- Closes a rack controller from below and carries two circuit boards. Another unit may sit directly underneath, so no air passes here.
- Datum, mm: x right of centre, y behind the front panel's face. Points are x/y.
- Sides: grooves 2.1 high, bottoms at x ±221.5; between them, blocks start at x ±216.
- Front panel's back: y 4. Rear panel stands on the cover, outer face y 285.5; M3 threads at −98/266.5, 17/266.5, 132/266.5.
- Chassis: underside 8.5 above the cover; M3 threaded legs at 6/18, 6/129, 6/240, 180/18, 180/240.
- Boards, 4.5 above the cover, M3: x −209, −118.5, −28 at y 53 and 153; x −209, −114, −28 at y 168.5; −192/254.5, −126/261.5, −64/264.5, −28/264.5.
- M4 earth point: −75/25.
- Bench load: 91 N over four 25 mm feet at x ±200, y 32 and 256.
- Mass: at most 0.7 kg.
- 400 a year, room air.

The 0.7 kg limit settles the material. A sheet of about 442 × 278 × 1.5 mm weighs 0.5 kg in aluminium and would weigh 1.4 kg in steel. Aluminium 5052-H32 also takes the 1.5 mm inside bend radius. At 400 a year it is laser cut and bent, without a tool of its own.

The sheet is 442.2 mm wide, which leaves 0.4 mm at the bottom of each side groove. It runs back to y = 285.5 mm, so the rear panel stands on it.

In the left half no screw holds the front edge, so a flange stiffens it. It is 10 mm high overall, up to the level of the chassis's underside, and stands 0.8 mm behind the front panel. At 429 mm wide it passes between the side blocks with 1.5 mm to spare at each end. The wider part of the sheet starts 1.5 mm behind the bend, so the corners do not tear.

Thirteen 4.2 mm holes take pressed-in board standoffs, and eight 3.4 mm holes pass the screws to rear panel and chassis.

The model, in CadQuery:

```python
"""Bottom cover."""

import math

import cadquery as cq

FOOT_H = 12
SHEET, BEND_R = 1.5, 1.5
BEND = SHEET + BEND_R
SIDE_L = 280
PANEL_T = 4
REAR_Y = PANEL_T + SIDE_L
DEPTH = REAR_Y + SHEET
CLEAR = {3: 3.4, 4: 4.5, 6: 6.6}
CLINCH_HOLE = {3: 4.2, 4: 5.4, 6: 8.7}


def grid(dx, dy, at=(0, 0)):
    return [(at[0] + i * dx / 2, at[1] + j * dy / 2) for i in (-1, 1) for j in (-1, 1)]


SIDE_IN = 216
GROOVE_X = 221.5
COVER_PLAY = 0.4
COVER_W = 2 * (GROOVE_X - COVER_PLAY)
TABS = (98, -17, -132)
TAB_HOLE = 19
CONTROL = dict(at=(-214, 163.5), size=(191, 120), holes=[(5, 5), (100, 5), (186, 5), (22, 91), (88, 98), (150, 101), (186, 101)])
LEVITATION = dict(at=(-214, 48), size=(191, 110), holes=[(5, 5), (186, 5), (5, 105), (95.5, 105), (186, 105), (95.5, 5)])
FLOOR_Z = 22
LEGS = [*grid(174, 222, (93, 129)), (6, 129)]
BOTTOM_STUD = (-75, 25)


def board_holes(board):
    return [(board["at"][0] + x, board["at"][1] + y) for x, y in board["holes"]]


def flange(at, out, up, width, height):
    """A flange; at is the middle of the bend's start, on its outside."""
    s = math.sqrt(0.5)
    plane = cq.Plane(origin=at, xDir=out, normal=cq.Vector(*out).cross(cq.Vector(*up)))
    return (
        cq.Workplane(plane)
        .moveTo(0, 0)
        .threePointArc((BEND * s, BEND - BEND * s), (BEND, BEND))
        .lineTo(BEND, height)
        .lineTo(BEND_R, height)
        .lineTo(BEND_R, BEND)
        .threePointArc((BEND_R * s, BEND - BEND_R * s), (0, SHEET))
        .close()
        .extrude(width / 2, both=True)
    )


front = PANEL_T + 2 * COVER_PLAY + BEND
inner_w = 2 * (SIDE_IN - SHEET)

tongue = (
    cq.Workplane("XY")
    .moveTo(0, (front + DEPTH) / 2)
    .rect(inner_w, DEPTH - front)
    .extrude(SHEET)
)

result = (
    cq.Workplane("XY")
    .moveTo(0, (front + SHEET + DEPTH) / 2)
    .rect(COVER_W, DEPTH - front - SHEET)
    .extrude(SHEET)
    .edges("|Z")
    .fillet(1)
    .union(tongue)
    .pushPoints(board_holes(CONTROL) + board_holes(LEVITATION))
    .circle(CLINCH_HOLE[3] / 2)
    .cutBlind(SHEET)
    .pushPoints([(-u, DEPTH - TAB_HOLE) for u in TABS] + LEGS)
    .circle(CLEAR[3] / 2)
    .cutBlind(SHEET)
    .pushPoints([BOTTOM_STUD])
    .circle(4 / 2)
    .cutBlind(SHEET)
    .union(flange((0, front, 0), (0, -1, 0), (0, 0, 1), inner_w, FLOOR_Z - FOOT_H))
)
```
